The belt-tension screws at the end of a linear actuator need a cover that keeps cardboard dust off them and comes away while the actuator stays bolted down and its dust strip stays clamped. The actuator's body is 100 x 100 mm, with its edges chamfered 4 mm at the top and 3 mm below; on its end face, centred, sits a plate 93.8 mm square and 8 mm thick, with 6 mm corner radii and screw heads that stand 0.5 mm out of it. From the plate's top edge a seat 64 mm wide rises to the level of the body's top, and on it lie the strip and its clamp, 70 mm wide, which reach 10 mm out from the body's end. The plate's left edge, seen from outside, has two M3 threads, 5 mm from the body's end, 22 mm below and 28 mm above the centre; only knocks load the cover, and 400 a year are wanted.

The cover has to slip over a plate and be released without touching the strip. I make it a shallow tray that draws straight off the end, milled from 6061 plate and anodised.

Outside it repeats the body: 100 x 100 mm with the same chamfers. Its pocket is 94 mm square, 0.1 mm clear of the plate on each side, so the plate locates it and two screws on one side are enough. The pocket's 5.5 mm corners suit the cutter and clear the plate's 6 mm radii. It is 9 mm deep, which leaves 0.5 mm over the screw heads, and the end face is 3 mm thick, so the cap is 12 mm long.

The rim is also 3 mm. That takes the countersinks of the M3 screws, which are 1.9 mm deep, so the heads lie flush.

The top rim has a notch 70 mm wide and 10.3 mm deep. Without it the rim would strike the strip's seat.

The part in build123d (millimetres):

```python
"""End cap. z = 0 lies on the body's end, with the origin at the middle of that face and +y up. It comes off with the module bolted down and the strip clamped."""

from build123d import *

STROKE = 2150
LENGTH, WIDTH, HEIGHT = STROKE + 545, 100, 100
SIDE = WIDTH / 2
CAP_LENGTH, HOUSING_LENGTH = 12, 100
BODY_END = LENGTH - HOUSING_LENGTH
CLEAR = {3: 3.4, 4: 4.5, 5: 5.5, 6: 6.6}
SUNK_HEAD = 2.24
TOP_CHAMFER, BOTTOM_CHAMFER = 4, 3
CLAMP_LENGTH = 70
CLAMP_WIDTH = 10
CLAMP_XS = (CAP_LENGTH - CLAMP_WIDTH / 2, BODY_END + CLAMP_WIDTH / 2)
CAP_FACE = 3
CAP_POCKET = 94
CAP_POCKET_R = 5.5
CAP_SCREW_OUT, CAP_SCREW_HS = CAP_LENGTH - CLAMP_XS[0], (-22, 28)
CAP_NOTCH_WIDTH, CAP_NOTCH_LENGTH, CAP_NOTCH_R = CLAMP_LENGTH, CLAMP_WIDTH + 0.3, 3
BACK = (-1, 0, 0)
UNDER = (Align.CENTER, Align.CENTER, Align.MAX)
CUT = Mode.SUBTRACT


def facing(way, x, y, z):
    """A place on a face that looks that way."""
    return Location(Plane((x, y, z), x_dir=(0, 1, 0) if abs(way[0]) == 1 else (1, 0, 0), z_dir=way))


def bore(places, d, depth):
    with Locations(*places):
        Cylinder(d / 2, depth, align=UNDER, mode=CUT)


def countersink(places, m, depth):
    bore(places, CLEAR[m], depth)
    with Locations(*places):
        Cone(m / 2, SUNK_HEAD * m / 2, (SUNK_HEAD - 1) * m / 2, align=UNDER, mode=CUT)


with BuildPart() as cap:
    with BuildSketch() as outline:
        Rectangle(WIDTH, HEIGHT)
        chamfer(outline.vertices().group_by(Axis.Y)[-1], TOP_CHAMFER)
        chamfer(outline.vertices().group_by(Axis.Y)[0], BOTTOM_CHAMFER)
    extrude(amount=CAP_LENGTH)
    with BuildSketch():
        RectangleRounded(CAP_POCKET, CAP_POCKET, CAP_POCKET_R)
    extrude(amount=CAP_LENGTH - CAP_FACE, mode=CUT)
    rim = (HEIGHT - CAP_POCKET) / 2
    # A notch under the strip clamp, and two screws in the left side, seen from outside
    with BuildSketch(Plane.XZ.offset(-HEIGHT / 2)):
        RectangleRounded(CAP_NOTCH_WIDTH, 2 * CAP_NOTCH_LENGTH, CAP_NOTCH_R)
    extrude(amount=rim, mode=CUT)
    countersink([facing(BACK, -SIDE, h, CAP_SCREW_OUT) for h in CAP_SCREW_HS], 3, rim)

result = cap.part
```
